The reducer in a robot's wrist is open at its back, and its oil must stay in. A cover is needed there. Heights are measured outward from the reducer's flange.

- The flange is 190 mm across, and the cover seals on it with flange sealant.
- Inside the flange, the reducer's body stands up: 146 mm across and 12 mm high.
- Twelve M8 socket screws on a 170 mm circle hold the reducer to the wrist. They shall hold the cover too, and pass through both.
- No screw head may stand proud, as hoses sweep past.
- Outside: dust, spray water and chips, IP65. Inside: oil without pressure.
- Low weight counts, since the wrist is far out on the arm.
- 40 a year.

Everything here is round but the screw holes, so the cover is turned from 6061-T6 bar, which needs no pattern. Aluminium weighs a third of steel.

The outside is 190 mm, the same as the flange. The hollow is 148 mm across, 1 mm clear of the reducer's body all round, and 25 mm deep under a 5 mm end wall. That leaves a sealing face 21 mm wide, with the screws in its middle.

The rim is thick enough to sink the heads. Counterbores of 14.5 mm go down to 8 mm above the flange, so the M8 screws clamp a short, solid ledge. Outside each counterbore 2.75 mm of wall remains up to a height of 14 mm; above that the slope thins and then opens it, but the heads stay inside the outline. Toward the top the rim slopes inward in two steps, so hoses slide over it and water runs off.

The model, in CadQuery:

```python
"""Reducer cap."""

import cadquery as cq

CLEAR = {3: 3.4, 4: 4.5, 5: 5.5, 6: 6.6, 8: 9, 10: 11, 12: 13.5, 16: 17.5, 20: 22, 24: 26}

case_ring = (85, 12, 8)  # radius, count, thread
CAP_HIGH, CAP_SEAT = 30, 8
CAP = [(74, 0), (95, 0), (95, 14), (86, 26), (72, CAP_HIGH), (0, CAP_HIGH), (0, CAP_HIGH - 5), (74, CAP_HIGH - 5)]

r, count, screw = case_ring

result = (
    cq.Workplane("XZ")
    .polyline(CAP)
    .close()
    .revolve(360, (0, 0), (0, 1))
    .faces(">Z")
    .workplane(origin=(0, 0, CAP_HIGH))
    .polarArray(r, 180 / count, 360, count)
    .cboreHole(CLEAR[screw], 14.5, CAP_HIGH - CAP_SEAT)
)
```
